- The part braces the foot of a 40 mm square upright on the base plate of a laboratory dip coater. Each upright gets three.
- Datum: the corner where the upright's face meets the base.
- Base: an M8 thread, 13 mm deep, 44 mm out from the corner.
- Upright: an M8 nut sits behind a slot 8.2 mm wide, 44 mm up from the corner, on the face's centre line.
- Room: two of these face each other in a gap of 155 mm, and the upright's face is 40 mm wide. Both screw heads are 13 mm across and need a straight key.
- Load: the upright's foot sees up to 40 N m. Count on one bracket to take it alone.
- Needed: 144 a year.

An angle with two equal legs does the job. It is milled from 6061-T6 flat bar: its whole side view is one contour, and both holes are then drilled in a jig. At 144 a year that needs no tool of its own.

The legs are 56 mm long, 7 mm thick and 30 mm wide. Two brackets facing each other leave 43 mm free in the 155 mm gap.

If one bracket takes all 40 N m and the upright tips away from it, its screw pulls with 40/0.044 = 910 N. A plain 7 mm angle would be weakest at its corner, so the inside is filled by a 30 mm radius. The highest stress then lies about 15 mm short of the screw, where the leg is 8 mm thick: 42 MPa. The radius ends 37 mm from the corner, and the screw head starts at 37.5 mm, so a larger one would lift the head.

If the upright tips toward the bracket, each leg pries over its tip, 12 mm past the screw. The screw then pulls with 40/0.012 = 3300 N, and at the screw, where the leg is 7 mm thick and the 9 mm hole leaves 21 mm of its width, the leg carries the whole 40 N m: 40 000/(21 x 7²/6) = 233 MPa. That is the worst case, and 6061-T6 yields at 240 MPa, so the leg holds, but with only 3% to spare.

The 9 mm holes allow the upright to be set square before tightening.

The model, in build123d:

```python
"""Post bracket."""

from typing import NamedTuple
from build123d import *

BRACKET_LEG, BRACKET_T, BRACKET_W, BRACKET_FLARE, BRACKET_HOLE = 56, 7, 30, 30, 44
CLEAR = {2.5: 2.9, 3: 3.4, 4: 4.5, 5: 5.5, 6: 6.6, 8: 9}
COUNTERBORE = {3: 6, 4: 8, 5: 10, 6: 11, 8: 14}
DOWN = (0, 0, -1)
LEFT = (-1, 0, 0)
ON = (Align.CENTER, Align.CENTER, Align.MIN)


class Holes(NamedTuple):
    """A pattern of like holes: their mouths, the way into the metal, and their sizes."""

    kind: str
    at: list
    into: tuple
    d: float
    depth: float
    through: bool = True
    pitch: float = 0
    sunk_d: float = 0
    sunk: float = 0

    @property
    def pilot_d(self):
        return {"drilled": self.d, "tapped": round(self.d - self.pitch + 0.01, 1), "reamed": round(self.d - (0.2 if self.d < 13 else 0.5), 1)}[self.kind]

    @property
    def pilot_depth(self):
        return self.depth if self.through else self.depth + (2 * self.pitch or 0.5)


def clearance(at, into, m, depth, sunk=0):
    return Holes("drilled", at, into, CLEAR[m], depth, sunk_d=COUNTERBORE[m] if sunk else 0, sunk=sunk)


def cut_holes(*patterns):
    """Cuts hole patterns into the part that is being built."""
    for h in patterns:
        with Locations(*[Plane(p, z_dir=h.into) for p in h.at]):
            Cylinder(h.d / 2, h.depth, align=ON, mode=Mode.SUBTRACT)
            if not h.through:
                Cylinder(h.pilot_d / 2, h.pilot_depth, align=ON, mode=Mode.SUBTRACT)
            if h.sunk:
                Cylinder(h.sunk_d / 2, h.sunk, align=ON, mode=Mode.SUBTRACT)


def rounded(corners):
    """An outline through corners (x, y, radius), counter-clockwise."""
    with BuildSketch() as outline:
        Polygon(*[c[:2] for c in corners], align=None)
        for x, y, r in corners:
            if r:
                fillet(outline.vertices().sort_by_distance((x, y, 0))[0], r)
    return outline.sketch


BRACKET_FOOT_HOLE = clearance([(BRACKET_HOLE, 0, BRACKET_T)], DOWN, 8, BRACKET_T)
BRACKET_POST_HOLE = clearance([(BRACKET_T, 0, BRACKET_HOLE)], LEFT, 8, BRACKET_T)

with BuildPart() as bracket:
    with BuildSketch(Plane.XZ):
        add(rounded([(0, 0, 0), (BRACKET_LEG, 0, 0), (BRACKET_LEG, BRACKET_T, 3), (BRACKET_T, BRACKET_T, BRACKET_FLARE), (BRACKET_T, BRACKET_LEG, 3), (0, BRACKET_LEG, 0)]))
    extrude(amount=BRACKET_W / 2, both=True)
    cut_holes(BRACKET_FOOT_HOLE, BRACKET_POST_HOLE)

result = bracket.part
```
